In a floor robot, a small worm gear motor raises the mop off the floor. What is needed is the piece on the motor's shaft that does the lifting. All sizes are in mm from the shaft's axis, which is horizontal.
- Shaft: 6 in diameter with one flat, 5.5 across, 8 long. An M3 screw with a 9 mm washer closes it.
- The mop hangs from a steel strap 12 wide, whose flat underside passes over the shaft. With the mop on the floor it is 8.5 above the axis.
- The mop must be free to sink 3 further, and must rise at least 9.
- The strap's legs stand 24.5 to one side and 27.5 to the other.
- Load up to 40 N; the motor gives 0.5 N m at 30 rpm.
- Two magnetic switches behind the piece must sense both end positions, from a 6 × 3 magnet passing at a radius of 11.
- Splashes; 3,000 a year.

A round eccentric is the simplest shape that lifts a flat strap smoothly. Two conditions size it. At its lowest its top may be 5.5 mm over the axis, and at its highest it must reach 17.5 mm or more. A 24 mm disc with 6.5 mm of throw gives 12 − 6.5 = 5.5 and 12 + 6.5 = 18.5 mm, so the mop rises 10 mm.

At 40 N the throw asks for 0.26 N m. Friction at 0.25 on a 12 mm radius adds 0.12, which makes 0.38 of the motor's 0.5 N m.

PA6-GF30 slides on steel without grease, and moulding gives the flatted bore directly. The disc is 8 mm thick, the length of the shaft's flat. Two cored windows break up the thick side. Next to them, a blind pocket takes the magnet at 11 mm radius, with a 1 mm wall toward the switches.

The part in build123d (millimetres):

```python
"""Lift cam. About the motor's shaft; the throw points along x."""

import math
from build123d import *

GLUE = 0.2
CAM_D = 24
CAM_THROW = 6.5
CAM_T = 8


def polar(r, degrees, x=0, y=0):
    return x + r * math.cos(math.radians(degrees)), y + r * math.sin(math.radians(degrees))


def lobes(r0, r1, length):
    """Two circles, at the origin and at u = length, with their tangents."""
    turn = math.degrees(math.acos((r0 - r1) / length))
    with BuildSketch() as sketch:
        with BuildLine():
            Line(polar(r0, -turn), polar(r1, -turn, length))
            ThreePointArc(polar(r1, -turn, length), (length + r1, 0), polar(r1, turn, length))
            Line(polar(r1, turn, length), polar(r0, turn))
            ThreePointArc(polar(r0, turn), (-r0, 0), polar(r0, -turn))
        make_face()
    return sketch.face()


def rod(start, end, d, draft=0):
    """A round pin from start to end; d holds at the start."""
    way = Vector(end) - Vector(start)
    seat = Plane(start, z_dir=way)
    if draft:
        return Solid.make_cone(d / 2, d / 2 - way.length * math.tan(math.radians(draft)), way.length, seat)
    return Solid.make_cylinder(d / 2, way.length, seat)


def peg(x, y, z0, z1, d, draft=0):
    return rod((x, y, z0), (x, y, z1), d, draft)


def flatted(d, across, flats=1):
    """A circle with one flat toward +u, or with two; across is the size over the flat."""
    with BuildSketch() as sketch:
        Circle(d / 2)
        with Locations((0 if flats == 2 else (across - d) / 2 - 1, 0)):
            Rectangle(across if flats == 2 else across + 2, 2 * d, mode=Mode.INTERSECT)
    return sketch.face()


CAM_MAGNET_R, MAGNET_WALL = 11, 1


def d_bore():
    """It slips on a gear motor's 6 mm shaft with one flat."""
    return flatted(6.15, 5.65)


with BuildPart() as cam:
    with BuildSketch():
        with Locations((CAM_THROW, 0)):
            Circle(CAM_D / 2)
        add([d_bore(), *[Pos(CAM_THROW - 1, s * 6.5) * lobes(2.8, 1.4, 6) for s in (-1, 1)]], mode=Mode.SUBTRACT)
    extrude(amount=CAM_T)
    add(peg(CAM_MAGNET_R, 0, CAM_T, MAGNET_WALL, 6 + GLUE + 0.15, 0.55), mode=Mode.SUBTRACT)

result = cam.part
```
